- A side wall of a drawer box 500 mm deep; one part for left and right.
- Datum: the middle of its length at the lower edge; x along, y up.
- Front and back walls are 12 mm thick, with outer faces at x ±250. Each has a tongue 6 × 6 mm on its inner half that enters this wall.
- Bottom: a 6 mm sheet with its underside at y 12.
- Outside, a bought ball slide lies flat against the wall, centred on y 88. Its holes are at x 0 and ±192 and its web is 1.5 mm thick. Screw heads may be 2.5 mm high at most.
- The opening above ends at y 176.5.
- Load: half of 340 N of clothes and an 8 kg drawer, about 210 N, all through the slide. Forward tugs reach 150 N.
- Four an armoire, 1,600 a year.

Plywood 12 mm thick and 170 mm high clears the opening by 6.5 mm and stays straight along the slide.

Two upright dados, 6.2 mm wide and 6 mm deep, take the end walls' tongues. Almost 6 mm of wood remains beyond each one, and this shoulder locks the corner when the drawer is tugged. A lengthwise groove of the same width and depth holds the bottom.

The slide's three screws share 210 N, about 70 N each. Their 3 mm pilots are bored from outside, 9 mm deep, so 3 mm of wood is left and no point comes through to the clothes. Low-head screws 9.5 mm long go 8 mm in.

Everything is symmetrical about the middle of the length, so one part serves both hands. The router cuts the grooves from the inner face, and a jig places the pilots.

CAD program (CadQuery, mm):

```python
"""Box side."""

import cadquery as cq

CHEST_H = 455
PLY = 18
THIN_PLY = 6
FIT = 0.2
PAN_PILOT = 3
SHORT_PILOT_DEPTH = 9
DRAWER_PITCH = (CHEST_H - PLY) / 2
SLIDE_Z = (DRAWER_PITCH - PLY) / 2
BOX_D = 500
BOX_H = 170
BOX_T = 12
BOX_LIFT = 12
BOX_SLIDE_HOLES = (-192, 0, 192)  # from the middle of a drawer side
BOX_JOINT, BOX_SHOULDER = 6, 12  # corners tongued into dados that lock against the pull


def box_wall(length):
    return (
        cq.Workplane("XY")
        .box(length, BOX_H, BOX_T, centered=(True, False, False))
        .copyWorkplane(cq.Workplane("XY", origin=(0, 0, BOX_T)))
        .pushPoints([(0, BOX_SHOULDER + THIN_PLY / 2)])
        .rect(length, THIN_PLY + FIT)
        .cutBlind(-BOX_JOINT)
    )


def box_dados():
    return [s * (BOX_D / 2 - BOX_T + BOX_JOINT / 2) for s in (-1, 1)]


def slide_pilots():
    return [(x, SLIDE_Z - BOX_LIFT) for x in BOX_SLIDE_HOLES]


side = (
    box_wall(BOX_D)
    .copyWorkplane(cq.Workplane("XY", origin=(0, 0, BOX_T)))
    .pushPoints([(x, BOX_H / 2) for x in box_dados()])
    .rect(BOX_JOINT + FIT, BOX_H)
    .cutBlind(-BOX_JOINT)
    .copyWorkplane(cq.Workplane("XY"))
    .pushPoints(slide_pilots())
    .circle(PAN_PILOT / 2)
    .cutBlind(SHORT_PILOT_DEPTH)
)

result = side
```
